A 5-inch quadcopter motor needs a three-blade propeller that turns anticlockwise seen from above and pushes air down. Heights are from the motor's seat.
- 14 N of static thrust at 30,000 rpm from 0.14 N m, in bursts; 35,000 rpm at most.
- Disc at most 145 mm across.
- Seat: 11.5 mm across, with radial grooves.
- Shaft: 4.97 mm across, M5 × 0.8 thread from 5.5 mm up, end at 14 mm with a 0.4 mm nose.
- Lock nut: 11.5 mm flange, clamping with 750 N. Its nylon ring starts 5.0 mm above its base and must grip at least one full turn.
- It is a wearing part that hits branches, so it must be cheap and tough.
- 20,000 a year.

The nut fixes the hub's height: 14 − 0.4 − 0.8 − 5.0 leaves at most 7.8 mm, so it is 7.7 mm. The hub is solid and 13.6 mm across, and bears on the whole seat.

The blades reach about 65 mm. Each weighs some 1.4 g with its centre near 30 mm, which at 30,000 rpm pulls with about 400 N. The root is therefore 3 mm thick with a 1.2 mm blend. I estimate 39 MPa there, and 50 MPa at 35,000 rpm, against 62 MPa yield. Spin tests must confirm this and the thrust.

Chord grows to 19 mm near half radius and then tapers. The blade angle is 17° inboard and 12° at the tip; extra camber helps the flat root to lift.

Polycarbonate is tough and moulds cheaply. Most of the outer blade stays about 1 mm thick so that it fills. The gate is a diaphragm in the bore, which feeds the three blades alike, and the bore is reamed afterwards. Above its lowest 3 mm the hub has 1° of draft.

The part in CadQuery (millimetres):

```python
"""Propeller."""

import math
import cadquery as cq

PROP_THREAD = 5
BLADES = 3
HUB_D, HUB_H, HUB_BAND, HUB_ROUND, ROOT_BLEND, DRAFT = 13.6, 7.7, 3, 0.9, 1.2, 1
BLADE = [  # station, trailing edge y and z, chord, blade angle, camber in %, thickness, thickness of the trailing edge
    (2, -2.6, 1.9, 7.2, 17, 6, 3.3, 1.2),
    (5, -2.2, 1.8, 9.2, 17, 7, 3.2, 1.1),
    (8.5, -1.8, 1.6, 11.3, 17, 8, 3.0, 0.9),
    (13, -1.3, 1.4, 13.7, 17, 8, 2.3, 0.6),
    (19, -0.4, 1.6, 16.8, 17, 6.5, 1.7, 0.4),
    (25, 0.3, 2.1, 18.6, 17, 4.5, 1.4, 0.3),
    (31, 0.9, 2.6, 19.1, 17, 3.5, 1.3, 0.3),
    (37, 1.2, 3.0, 18.4, 16.5, 3.5, 1.2, 0.3),
    (44, 0.8, 3.3, 16.1, 15, 4.5, 1.2, 0.3),
    (51, 0, 3.6, 13.5, 13, 5, 1.1, 0.3),
    (57, -0.8, 3.7, 11.4, 12, 4.5, 1.1, 0.3),
    (61, -1.3, 3.7, 9.7, 12, 4.5, 1.0, 0.3),
    (63.5, -1.7, 3.6, 7.1, 12, 4.5, 0.9, 0.3),
    (64.7, -1.9, 3.5, 3.2, 12, 4.5, 0.8, 0.3),
]
AEROFOIL = [(0, 0, 0), (0, 0, 0.68), (0.2, 1.15, 0.46), (0.65, 1.9, 0.46), (0.92, 0.3, 0.65)]  # poles: share of chord, of camber, of thickness


def blade_rows():
    """The rows of BLADE, with one more halfway along the smooth curve between each two."""
    first, last = ([3 * a - 3 * b + c for a, b, c in zip(*rows)] for rows in (BLADE[:3], BLADE[:-4:-1]))
    rows, padded = [], [first, *BLADE, last]
    for four in zip(padded, padded[1:], padded[2:], padded[3:]):
        rows += [four[1], [(9 * (b + c) - a - d) / 16 for a, b, c, d in zip(*four)]]
    return [*rows, BLADE[-1]]


def aerofoil(row, side):
    """The poles of the back (side 1) or the face (side -1) of one section, from leading to trailing edge."""
    x, y, z, chord, angle, camber, thickness, trailing = row
    poles = [(chord * (1 - along), arch * camber / 100 * chord + side * depth * thickness) for along, arch, depth in AEROFOIL]
    cos, sin = math.cos(math.radians(angle)), math.sin(math.radians(angle))
    return [cq.Vector(x, y + u * cos - v * sin, z + u * sin + v * cos) for u, v in (*poles, (0, side * trailing / 2))]


def trailing_edge(row):
    """The poles of the round that joins back and face."""
    (*_, over, back), (*_, under, face) = aerofoil(row, 1), aerofoil(row, -1)
    reach = (back - face).Length / 2
    return [back, back + (back - over).normalized() * reach, face + (face - under).normalized() * reach, face]


def blade():
    sections = []
    for row in blade_rows():
        curves = (aerofoil(row, 1), trailing_edge(row), aerofoil(row, -1)[::-1])
        sections.append(cq.Wire.assembleEdges([cq.Edge.makeBezier(poles) for poles in curves]))
    return cq.Solid.makeLoft(sections)


def hub():
    top = HUB_D / 2 - (HUB_H - HUB_BAND) * math.tan(math.radians(DRAFT))
    return (
        cq.Workplane("XZ")
        .polyline([(0, 0), (HUB_D / 2, 0), (HUB_D / 2, HUB_BAND), (top, HUB_H), (0, HUB_H)])
        .close()
        .revolve(360, (0, 0), (0, 1))
        .faces(">Z")
        .edges()
        .fillet(HUB_ROUND)
    )


one_blade, drum = blade(), hub()
blades = cq.Workplane("XY").polarArray(0, 0, 360, BLADES).eachpoint(lambda loc: one_blade.moved(loc))
propeller = drum.rotate((0, 0, 0), (0, 0, 1), -45).union(blades)

# the blade roots: the only free-form edges centred near the hub
propeller = (
    propeller.edges("not(%CIRCLE or %LINE)")
    .filter(lambda e: e.Center().Length < HUB_D)
    .fillet(ROOT_BLEND)
)

result = propeller.cut(cq.Workplane("XY").circle(PROP_THREAD / 2).extrude(HUB_H))
```
